- Cross wall inside a welded box arm; keeps its section square while 7.4 kN hangs on the arm's end.
- Datum: the middle of the arm's section.
- Side plates stand 140 apart inside, one 10 thick and one 12. Each has a slot 10.3 wide from z = −100 to 115.
- The top plate, 10 thick, has its underside at z = 190 and a slot 90 × 10.3. The floor's upper face is at z = −190, without a slot.
- Nothing may stand out of the arm's painted faces.
- Motor cables with plugs 36 across are drawn through along the arm, near its middle.
- Four in each of two arms: 800 a year.

With 800 a year, the arm should hold itself together for welding without a fixture for each wall. The wall therefore has a tab on both sides and one on top, each 0.3 mm short of its slot at either end.

The tabs stand 8 mm out. In a 10 mm plate they end 2 mm below the skin, and the weld fills the slot and is dressed flush.

The body is 140 × 380 mm, which fills the section down to the floor. It is cut from 10 mm S235 to suit the slots. A round-ended opening, 280 high and 90 wide, passes the plugs with ample room. It leaves 25 mm of wall at each side and 50 above and below, and has no sharp corner to start a crack.

The part in OpenSCAD (millimetres):

```openscad
// Arm bulkhead, drawn lying flat about the middle of the arm's section: its y is the arm's z.

$fn = 192;

WALL = 10;
BEAM_H = 400;
TAB_PLAY = 0.3;
TAB_SUNK = 2;
ARM_W = 160;
ARM_SIDE_TAB = [-100, 115];
ARM_TOP_TAB = 90;
ARM_IN = BEAM_H / 2 - WALL;

module slot(length, width) {
    hull()
        for (side = [-1, 1])
            translate([0, side * (length - width) / 2])
                circle(d = width);
}

module arm_bulkhead() {
    inside = ARM_W - 2 * WALL;
    out = WALL - TAB_SUNK;
    linear_extrude(height = WALL, center = true)
        difference() {
            union() {
                square([inside, 2 * ARM_IN], center = true);
                translate([0, (ARM_SIDE_TAB[0] + ARM_SIDE_TAB[1]) / 2])
                    square([inside + 2 * out, ARM_SIDE_TAB[1] - ARM_SIDE_TAB[0] - 2 * TAB_PLAY], center = true);
                translate([0, ARM_IN])
                    square([ARM_TOP_TAB - 2 * TAB_PLAY, 2 * out], center = true);
            }
            slot(280, 90);
        }
}

arm_bulkhead();
```
